A portable power distribution board has 32 A, 230 V three-pole outlets. Each needs an insulating insert that guides the plug and holds the contact sleeves. Heights in mm run from the back of the outlet's flange.
- Plug: shroud 57.3 outside, 49.7 inside, entering to height 10; key 6 wide at six o'clock.
- Pins: 25 circle, 120° apart; earth 8 at six o'clock, two live 6.
- Sleeves: earth 10.5 across, ending at 51.5; live 8.5, ending at 46.5. Centre them and keep them in, out of reach of fingers.
- Housing: floor at 5, mouth at 55, bore 70.6 there, with a key 2 wide and 1.2 deep at twelve o'clock.
- A 7 post on the axis, with a 2.3 hole, and partitions end at 51.2. The partitions reach out to radius 21.9 at the floor and 21.4 at their top.
- Drawing a plug: 275 N at most.
- -20 to +65 °C; 4,000 a year.

The insert must take the plug's shroud, line up three sleeves and keep fingers off live metal. It is injection moulded in flame-retardant PA6, with mostly 2 mm walls.

- **Groove:** 5 mm wide at its floor for the 3.8 mm shroud, with 0.4 mm of play outside and 0.8 mm inside. The floor lies 3 mm below the shroud's end, so the plug doesn't bottom there.
- **Keyway:** 7 mm wide at its floor, for the 6 mm key. A notch at twelve o'clock fits the housing's key and so sets the angle.
- **Sleeve guides:** 0.2 mm of play a side. The live ones reach 10.3 mm below the face because their sleeves end lower.
- **Entries:** 6.6 and 8.6 mm, smaller than the sleeves, so these can't follow a drawn plug. A third of 275 N on a live sleeve's 16 mm² end is 92 / 16 = 5.8 MPa.
- **Face:** 3.3 mm thick, so one countersunk screw lies flush.

The part in CadQuery (millimetres):

```python
"""Carrier 32A 3P."""

from math import cos, radians, sin, tan
import cadquery as cq

DRAFT = 0.5
SLOPE = tan(radians(DRAFT))
PLAY = 0.2  # a side, between mouldings
FLANGE_T = 5
BARREL_WALL = 2.2
CARRIER_WALL, CARRIER_FACE, CARRIER_SUNK, CARRIER_KEY = 2, 3.3, 0.5, (2, 1.2)
CARRIER_SCREW_HEAD = 5.5
GUIDE_WALL, GUIDE_L, ENTRY_PLAY, ENTRY_LEAD = 1, 2.5, 0.3, 0.8
KEYWAY_W = 7
SHROUD_PLAY = 0.4
INSERT_PLAY = 0.8
SLEEVE_WALL = 1.25
LIVE_SUNK, EARTH_SUNK = 8.5, 3.5  # the earth sleeve meets its pin first
CLEAR = {2.9: 3.2, 4: 4.5, 5: 5.5, 6: 6.6}

# Shroud, pin circle and key to IEC 60309-2
poles, pin_d = 3, 6
shroud, shroud_in, circle = 57.3, 49.7, 25
barrel, mouth = 37.5, 55


def polar(r, angle):
    return r * cos(radians(angle)), r * sin(radians(angle))


def peg(d, tip, root):
    """A round boss or cored hole along z: d across at the height tip, and wider by the draft toward the height root."""
    return (
        cq.Workplane("XZ")
        .polyline([(0, root), (d / 2 + abs(tip - root) * SLOPE, root), (d / 2, tip), (0, tip)])
        .close()
        .revolve()
    )


# Earth at six o'clock, then the phase and neutral, clockwise
pins = [polar(circle / 2, -90 - k * 360 / poles) for k in range(poles)]

# Inner and outer radius of the groove for the plug's shroud, at its floor
core, bore = shroud_in / 2 - INSERT_PLAY, shroud / 2 + SHROUD_PLAY
top, w = mouth - CARRIER_SUNK, CARRIER_WALL
floor, deck, brim = FLANGE_T + w, top - CARRIER_FACE, barrel - BARREL_WALL - PLAY
lean = (top - floor) * SLOPE

part = (
    cq.Workplane("XZ")
    .polyline([
        (0, deck), (core - w - lean, deck), (core - w, FLANGE_T), (bore + w, FLANGE_T), (bore + w + lean, top - w),
        (brim, top - w), (brim, top), (bore + lean, top), (bore, floor), (core, floor), (core - lean, top - 1),
        (core - lean - 1, top), (0, top),
    ])
    .close()
    .revolve()
)
face = cq.Workplane("XY", origin=(0, 0, top))

# Each pin's entry ends in a guide that centres its sleeve and keeps it in
for k, (x, y) in enumerate(pins):
    earth = k == 0
    pin = pin_d + 2 * earth
    seat = mouth - (EARTH_SUNK if earth else LIVE_SUNK) + PLAY
    guide = pin + 2 * (SLEEVE_WALL + PLAY)
    part = (
        part.union(peg(guide + 2 * GUIDE_WALL, seat - GUIDE_L, deck).translate((x, y, 0)))
        .cut(cq.Workplane("XY", origin=(x, y, seat)).circle(guide / 2).extrude(-GUIDE_L))
        .copyWorkplane(face)
        .pushPoints([(x, y)])
        .cskHole(pin + 2 * ENTRY_PLAY, pin + 2 * (ENTRY_PLAY + ENTRY_LEAD), 90)
    )

# The screw that closes the connector lies flush in the face
part = part.copyWorkplane(face).pushPoints([(0, 0)]).cskHole(CLEAR[2.9], CARRIER_SCREW_HEAD, 90)

# The room for the plug's key, through the carrier's collar
keyway = (
    cq.Workplane("XZ", origin=(0, -(core + bore) / 2, 0))
    .polyline([
        (-KEYWAY_W / 2, floor), (KEYWAY_W / 2, floor),
        (KEYWAY_W / 2 + lean, top), (-KEYWAY_W / 2 - lean, top),
    ])
    .close()
    .extrude(barrel - core)
)

# Notch in the brim for the housing's key
notch = (
    cq.Workplane("XY", origin=(0, barrel - BARREL_WALL, top))
    .rect(CARRIER_KEY[0] + PLAY, 2 * (CARRIER_KEY[1] + PLAY))
    .extrude(-w)
)

result = part.cut(keyway).cut(notch)
```
